- Carries the low-voltage wiring parts inside a console: an M12 distributor box (150 x 56 mm) and a 250 mm long mounting rail with terminals, about 0.5 kg together.
- Datum: centre of the plate's place on the console's rear wall.
- The wall has four clearance holes for M4 screws, driven from behind, at x ±148, z ±130. It is 350 mm wide between the columns, with free height from −220 to +180.
- The distributor's M4 screws are at x ±65, z 70, and the rail's at x ±110, z −70. Their ends stand up to 6 mm behind the plate.
- Fitters pull plugs by hand. Nothing behind the plate can be reached once it is in.
- 200 a year, dry indoors.

Screw ends need room behind the mounting face, so the plate is a shallow hat: four bends set its middle 16 mm off the wall and leave a 22 mm flange down each side. The bends also stiffen the face against the pull on plugs.

Galvanised 2 mm sheet needs no paint indoors. The middle is 270 mm wide, which takes the 250 rail, and with the flanges the plate measures 314, inside the 350 between the columns. At 320 mm high it takes box and terminals with 84 mm between them for the cables.

All eight holes are 5.4 mm for self-clinching M4 nuts. The flange nuts receive the screws that come through the wall; the others let a fitter change box or rail from the front alone.

CAD program (CadQuery, mm):

```python
"""Component plate."""

import cadquery as cq

CLINCH_HOLE = 5.4
SHEET, BEND = 2, 2
PLATE_SIZE = (270, 320)
PLATE_STAND = 16
PLATE_SCREWS = [(x, z) for x in (-148, 148) for z in (-130, 130)]
DISTRIBUTOR_AT, DISTRIBUTOR_SCREWS, RAIL_Z, RAIL_SCREWS = (0, 70), 130, -70, 220


def both(spots):
    """The spots and their mirror images about x = 0."""
    return [(side * x, y) for x, y in spots for side in (1, -1)]


def make_component_plate():
    half, high, face = PLATE_SIZE[0] / 2, PLATE_SIZE[1] / 2, -PLATE_STAND - SHEET
    section = [
        (half + 22, 0),
        (half, 0),
        (half, -PLATE_STAND),
        (-half, -PLATE_STAND),
        (-half, 0),
        (-half - 22, 0),
        (-half - 22, -SHEET),
        (-half - SHEET, -SHEET),
        (-half - SHEET, face),
        (half + SHEET, face),
        (half + SHEET, -SHEET),
        (half + 22, -SHEET),
    ]
    plate = (
        cq.Workplane("XY")
        .polyline(section)
        .close()
        .extrude(high, both=True)
        # insides of the bends, then their outsides
        .edges("|Z exc (>X or <X or >Y or <Y)")
        .fillet(BEND)
        .edges("(|Z and (>Y or <Y)) exc (>X or <X)")
        .fillet(BEND + SHEET)
    )
    screws = PLATE_SCREWS + both([(DISTRIBUTOR_SCREWS / 2, DISTRIBUTOR_AT[1]), (RAIL_SCREWS / 2, RAIL_Z)])
    return (
        plate.copyWorkplane(cq.Workplane("XZ"))
        .pushPoints(screws)
        .circle(CLINCH_HOLE / 2)
        .cutBlind(PLATE_STAND + SHEET)
    )


result = make_component_plate()
```
